Design the rotor of an axial flood pump that moves 500 m³/h upward at 2,200 rpm, gives about 10.5 m of head before losses and turns anticlockwise seen from above, in silty and sometimes salty water. It sits on an upright motor shaft, 25 mm in diameter and 60 mm long, with an 8 mm key and an M8 thread in its end; measured up from the shaft's shoulder, a rotating face seal for a 40 mm sleeve needs the space from 14 to 44 mm, the 212 mm bore round the blades runs from 40 to 108 mm, and a fixed 90 mm hub fairing starts at 112 mm. A washer with a 34 x 2 mm O-ring closes the top; the motor can give 118 N m, and 120 rotors are needed a year.

Twisted blades on a hub are a casting's job, and 120 a year pays for a pattern and core box but hardly for more. The rotor is sand cast in 316 against silt and salt, then turned, reamed, broached and balanced.

- **Diameters:** 211 mm outside leaves 0.5 mm to the bore. With a 96 mm hub, water passes at 5.0 m/s.
- **Blades:** four, each wrapped 72 degrees. The lead starts at 160 mm, which at 36.7 turns a second advances 5.9 m/s, a little faster than the water, and grows to 300 mm to add swirl.
- **Thickness, along the axis:** 3 mm at the nose, up to about 14 mm at the root, and 6 to 7.5 mm at the tail, as thin as the steel will run. Roots have 3.5 mm fillets.
- **Sleeve:** a 40 mm neck reaches down to the shaft's shoulder. It carries the face seal and keeps water off the shaft.
- **Top:** a shallow rebate holds the O-ring.

CAD program (FreeCAD, mm):

```python
"""Impeller. Its sleeve covers the motor's shaft and carries the face seal. Balanced to ISO 21940 G6.3.

z points up, and the shaft's shoulder lies at z = 398.
"""

import math
import FreeCAD as App
import Part
from FreeCAD import Vector

LEAD_IN = 1
STRAINER_Z = (222, 446)
FLANGE_T = 14
PUMP_SEAT_T = 12
BRACKET_Z = STRAINER_Z[1] + PUMP_SEAT_T
CASING_Z = (BRACKET_Z + FLANGE_T, 650)
MOTOR_SHAFT_D = 25
MOTOR_SHAFT_Z = (398, 458)
SLEEVE_D = 40
KEY_W = 8
KEY_H = 7
KEY_DEPTH = 4
IMPELLER_D, IMPELLER_HUB_D, IMPELLER_Z = 211, 96, (442, 506)
BLADES, BLADE_Z, BLADE_WRAP, BLADE_LEADS = 4, 450, 72, (160, 300)  # the lead grows from the nose to the tail
BLADE_T, BLADE_NOSE_T, BLADE_TAIL_T, BLADE_FILLET = (14, 9), 3, (7.5, 6), 3.5  # along the axis, at root and tip; the tail is as thin as the steel will run
RING_GROOVE = (2.65, 1.5)
NOSE_RING_D = 34
ORIGIN, AXIS = Vector(0, 0, 0), Vector(0, 0, 1)


def block(x, y, z):
    """A box between two values of each coordinate."""
    return Part.makeBox(x[1] - x[0], y[1] - y[0], z[1] - z[0], Vector(x[0], y[0], z[0]))


def half_section(points):
    """The (radius, z) outline of a round piece, to revolve about z."""
    return Part.Face(Part.makePolygon([Vector(r, 0, z) for r, z in points + points[:1]]))


KEY_FLOOR = MOTOR_SHAFT_D / 2 - KEY_DEPTH
KEYWAY_R = KEY_FLOOR + KEY_H + 0.3
BLADE_STATIONS = (0, 0.02, 0.06, 0.12, 0.2, 0.3, 0.4, 0.5, 0.6, 0.7, 0.8, 0.9, 1)


def blade_line(u):
    """Height of a blade's cambered middle line, from its nose (u = 0) to its tail (1)."""
    nose, tail = BLADE_LEADS
    return BLADE_Z + BLADE_WRAP / 360 * u * (nose + (tail - nose) * u / 2)


def fillet_points(before, corner, after, radius):
    """Start, middle and end of the arc that rounds a corner."""
    a, b = (before - corner).normalize(), (after - corner).normalize()
    half = a.getAngle(b) / 2
    reach = radius / math.tan(half)
    middle = corner + (a + b).normalize() * (radius / math.sin(half) - radius)
    return [corner + a * reach, middle, corner + b * reach]


def blade_section(u, tip):
    """A blade's section through the axis, with an aerofoil's run of thickness."""
    root, middle, fullness = IMPELLER_HUB_D / 2, blade_line(u), 2.6 * math.sqrt(u) * (1 - u)
    ends = [BLADE_NOSE_T + (tail - BLADE_NOSE_T) * u for tail in BLADE_TAIL_T]
    inner, outer = ((end + (t - end) * fullness) / 2 for t, end in zip(BLADE_T, ends))
    face = [(root - 4, inner + BLADE_FILLET + 1), (root - 0.6, inner + BLADE_FILLET + 1), (root, inner), (tip, outer)]
    start, shoulder, corner, end = [Vector(r, 0, t) for r, t in face]
    face = [start, shoulder, *fillet_points(shoulder, corner, end, BLADE_FILLET), end]
    points = [Vector(p.x, 0, middle - p.z) for p in face] + [Vector(p.x, 0, middle + p.z) for p in face[::-1]]
    edges = []
    for run in ((0, 1), (1, 2), (2, 3, 4), (4, 5), (5, 6), (6, 7), (7, 8, 9), (9, 10), (10, 11), (11, 0)):
        curve = Part.Arc if len(run) == 3 else Part.LineSegment
        edges.append(curve(*[points[i] for i in run]).toShape())
    return Part.Wire(edges).rotated(ORIGIN, AXIS, -BLADE_WRAP * u)


def impeller_blades(tip):
    """Left-handed blades out to the tip radius, blended into the hub; they turn anticlockwise as seen from above."""
    blade = Part.makeLoft([blade_section(u, tip + 2) for u in BLADE_STATIONS], True, False, False, 8)
    # the cylinder's seam is turned away from the blade
    blade = blade.common(Part.makeCylinder(tip, CASING_Z[1]).rotated(ORIGIN, AXIS, 180))
    return [blade.rotated(ORIGIN, AXIS, 45 + i * 360 / BLADES) for i in range(BLADES)]


(low, top), r, bore, neck, foot = IMPELLER_Z, IMPELLER_HUB_D / 2, MOTOR_SHAFT_D / 2, SLEEVE_D / 2, MOTOR_SHAFT_Z[0]
rebate, floor = NOSE_RING_D / 2 + RING_GROOVE[0], top - RING_GROOVE[1]
impeller = half_section([(bore + 0.5, foot), (neck - LEAD_IN, foot), (neck, foot + 2), (neck, low), (r, low), (r, top), (rebate, top), (rebate, floor), (bore, floor), (bore, foot + 0.5)]).revolve(ORIGIN, AXIS, 360)
impeller = impeller.fuse(impeller_blades(IMPELLER_D / 2))
impeller = impeller.cut(block((0, KEYWAY_R), (-KEY_W / 2, KEY_W / 2), (foot, top)))

result = impeller.removeSplitter()
Part.show(result)
```
